The carrier holds a prosthetic thumb and swings it through 95° about a fixed axis. Call that axis z, with z = 0 at the drive wheel's middle.

- Below: a 5 mm spigot, shoulder at z = 2.8, end at 7.2. The carrier must be fast on it, yet removable, at 1.25 Nm.
- Above: a 4 mm pin in a flanged bush, 5.5 mm outside. The frame's flange starts at z = 48.8; a 3 mm stop pin must reach its slot at x = 6.3.
- Thumb block: 14.5 mm wide, an 8 mm square tenon 2.5 mm long, one M3 screw. Its seat faces -x, drooping 8°, with the tenon's centre at x = 6.4, z = 36.1.
- Magnets: 4 × 2 mm at (10.1, 0, 42.1) facing +x; 3 × 4 mm at (7.8, 7.3, 41.8) facing +y.

The thumb's knuckle is 16 mm wide, with its pivot at x = -15.5, z = 30, and needs guarding on both sides. The thumb's pad takes 150 N, which puts 315 N on the upper bush. Quantity: 200 a year.

Two supports about 40 mm apart carry the thumb far better than the spigot alone, so the carrier is a crank that reaches from one to the other behind the thumb. Its section is 9.4 mm wide, with a 4.5 mm upright where the block is seated. The 2.5 mm tenon needs a socket 2.6 mm deep, and the 4 mm magnet's socket overlaps it from behind. Sunk flush, 2 mm deep, the magnet's would break into the tenon's by 0.1 mm: glue could run through, and the tenon could touch the magnet. The magnet's socket is therefore 1.5 mm deep, which leaves a wall of 0.4 mm. The magnet stands 0.5 mm proud, with its face at x = 10.6 instead of the brief's 10.1. It turns inside the circle that the upright's corners sweep, so it needs no more room, but the lead engineer must accept the shift, and the sensor that reads the magnet must be set for it.

The foot is slit by 0.8 mm and an M2 screw clamps it on the spigot. It comes off without harm, but friction alone must hold 1.25 Nm, which has to be tested. The arm is 3.4 mm thick and takes the pressed bush and stop pin.

Two wings guard the knuckle. They stand 17.6 mm apart, 0.8 mm clear on each side, and are 1.7 mm thick. Five 4.8 mm holes lighten each one.

All seats relate to one axis, so the piece is milled from solid 7075-T6: light, and strong enough for thin wings and a clamp. At 200 a year a forging die wouldn't pay.

The model, in CadQuery:

```python
"""Thumb carrier. Origin on the thumb's pivot; z runs out along the thumb (the brief's -x, drooping 8°), y runs down, and x is the brief's y.
What is placed with axis is drawn in the brief's own frame, with z on the swing axis.
A crank between two pivots, with a pierced wing on each side of the thumb.
Its slit foot is clamped fast on the spigot."""

import cadquery as cq

RIGHT, LEFT, BACK, FRONT, UP, DOWN = (1, 0, 0), (-1, 0, 0), (0, 1, 0), (0, -1, 0), (0, 0, 1), (0, 0, -1)
FAR = 150
CLEAR = {1.6: 1.8, 2: 2.2, 2.5: 2.9, 3: 3.4, 4: 4.3}
PRESS = 0.02
LEAD_IN = 0.3
PIVOT_H = 22.5
BLOCK_W = 14.5
BLOCK_FRONT = -11
TENON = 8
TENON_Y = -3
TENON_R = 2.6
THUMB_TENON_L = 2.5
THUMB_PIVOT, THUMB_DROOP = (-15.5, 0, 30), 8
SPIGOT_D = 5
FOOT_Z = (2.8, 7.4)
ARM_Z = (44.6, 48)
TOP_BUSH = (5.5, 4)
CRANK_W, UPRIGHT_T, WINGS_W, WINGS_GAP = 9.4, 4.5, 21, 17.6
CRANK = [(-6.8, FOOT_Z[0], 1.5), (4.6, FOOT_Z[0]), (4.6, 11.8, 3), (12.5, 25, 2), (9.25, ARM_Z[1], 2), (-5, ARM_Z[1]), (-5, ARM_Z[0]), (5.17, ARM_Z[0], 1.6),
         (7.8, 25.9), (2.4, 15), (0.6, FOOT_Z[1], 1.6), (-6.8, FOOT_Z[1], 1.5)]
WING = [(0.2, -27), (0.2, -1, 4), (16.8, -1, 4), (16.8, -15.5, 2), (7.5, -23.5, 2), (7.5, -27)]
WING_HOLES, WING_HOLE_D = [(3.9, -18.8), (3.9, -11.8), (3.9, -4.8), (11, -13), (11, -5.3)], 4.8
CLAMP_SCREW, CLAMP_SEAT, CLAMP_SLIT, MAGNET_Y, MAGNET_SIZE = (-4.5, 5.1), -3.4, 0.8, -8.4, (4, 2)
SIDE_MAGNET, SIDE_MAGNET_SIZE = (BLOCK_W / 2, MAGNET_Y, -PIVOT_H - UPRIGHT_T / 2), (3, 4)
MAGNET_SINK = 1.5  # the magnet stands proud, to keep a wall between its socket and the tenon's
STOP_R = 6.3
STOP_PIN = (3, 6)
STOP_SEAT = 3.1
THUMB_SEAT = (
    cq.Location(THUMB_PIVOT)
    * cq.Location((0, 0, 0), (0, 1, 0), -THUMB_DROOP)
    * cq.Location(cq.Plane((0, 0, 0), BACK, LEFT))
)


def outline(*corners):
    """A closed sketch through the corners; a third number rounds its corner."""
    points = [c[:2] for c in corners]
    sketch = cq.Sketch().polygon(points + points[:1])
    for u, v, r in (c for c in corners if len(c) == 3):
        sketch = sketch.reset().vertices(cq.selectors.NearestToPointSelector((u, v, 0))).fillet(r)
    return sketch.reset()


def block(x, y, z):
    """A box between two limits on each axis."""
    return (
        cq.Workplane("XY")
        .box(x[1] - x[0], y[1] - y[0], z[1] - z[0], centered=False)
        .translate((x[0], y[0], z[0]))
    )


def drilled(mouth, into, d, depth=FAR):
    return cq.Solid.makeCylinder(d / 2, depth, cq.Vector(*mouth), cq.Vector(*into))


def lead_in(mouth, into, d):
    return cq.Solid.makeCone(d / 2 + LEAD_IN, d / 2 - LEAD_IN, 2 * LEAD_IN, cq.Vector(*mouth), cq.Vector(*into))


axis, seat, back = THUMB_SEAT.inverse, -PIVOT_H, -PIVOT_H - UPRIGHT_T

# The crank, in the brief's frame
corners = block((-10, 0), (-10, 10), (ARM_Z[0] - 1, ARM_Z[1] + 1)).cut(
    drilled((0, 0, ARM_Z[0] - 2), UP, CRANK_W, 10)
)
crank = (
    cq.Workplane("XZ")
    .placeSketch(outline(*CRANK))
    .extrude(CRANK_W / 2, both=True)
    .cut(corners)
)

# The block and the wings, in the thumb's frame
wing = (
    cq.Workplane("YZ", origin=(WINGS_GAP / 2, 0, 0))
    .placeSketch(outline(*WING))
    .extrude((WINGS_W - WINGS_GAP) / 2)
    .faces(">X")
    .workplane(origin=(0, 0, 0))
    .pushPoints(WING_HOLES)
    .cskHole(WING_HOLE_D, WING_HOLE_D + 2 * LEAD_IN, 90)
)
bevels = (
    cq.Workplane("XZ")
    .polyline([(-WINGS_W / 2 + 2, back), (WINGS_W / 2 - 2, back), (WINGS_W / 2 + 38, back + 40), (-WINGS_W / 2 - 38, back + 40)])
    .close()
    .extrude(FAR, both=True)
)
tenon = (
    cq.Workplane("XY", origin=(0, TENON_Y, seat))
    .rect(TENON, TENON)
    .extrude(-THUMB_TENON_L - 0.1)
    .edges("|Z")
    .fillet(TENON_R)
)
carrier = (
    cq.Workplane(obj=crank.val().moved(axis))
    .union(block((-BLOCK_W / 2, BLOCK_W / 2), (BLOCK_FRONT, WING[-1][0]), (back, seat)))
    .union(block((-WINGS_W / 2, WINGS_W / 2), (WING[0][0], WING[-1][0]), (back, seat)))
    .union(wing)
    .union(wing.mirror("YZ"))
    .cut(block((-WINGS_GAP / 2, WINGS_GAP / 2), (BLOCK_FRONT - 0.3, WING[-1][0]), (seat, 0)))
    .intersect(bevels)
    .cut(tenon)
    .cut(drilled((0, TENON_Y, seat), DOWN, CLEAR[3]))
    .cut(drilled((0, MAGNET_Y, back), UP, MAGNET_SIZE[0] + 0.1, MAGNET_SINK))
    .cut(drilled(SIDE_MAGNET, LEFT, SIDE_MAGNET_SIZE[0] + 0.1, SIDE_MAGNET_SIZE[1]))
)

# The pivots and the clamp, in the brief's frame
x, z = CLAMP_SCREW
carrier = (
    cq.Workplane(obj=carrier.val().moved(THUMB_SEAT))
    .cut(drilled((0, 0, FOOT_Z[1] + 0.4), DOWN, SPIGOT_D))
    .cut(drilled((0, 0, ARM_Z[0]), UP, TOP_BUSH[0] - PRESS))
    .cut(lead_in((0, 0, ARM_Z[1]), DOWN, TOP_BUSH[0]))
    .cut(drilled((STOP_R, 0, ARM_Z[1]), DOWN, STOP_PIN[0] - PRESS, STOP_SEAT + 0.5))
    .cut(lead_in((0, 0, FOOT_Z[0]), UP, SPIGOT_D))
    .cut(block((-10, -1), (-CLAMP_SLIT / 2, CLAMP_SLIT / 2), (0, FOOT_Z[1] + 0.4)))
    .cut(drilled((x, 0, z), BACK, 2))
    .cut(drilled((x, 0, z), FRONT, CLEAR[2]))
    .cut(block((-10, x + 2.1), (-FAR, CLAMP_SEAT), (0, FOOT_Z[1] + 1)))
)

result = cq.Workplane(obj=carrier.val().moved(axis))
```
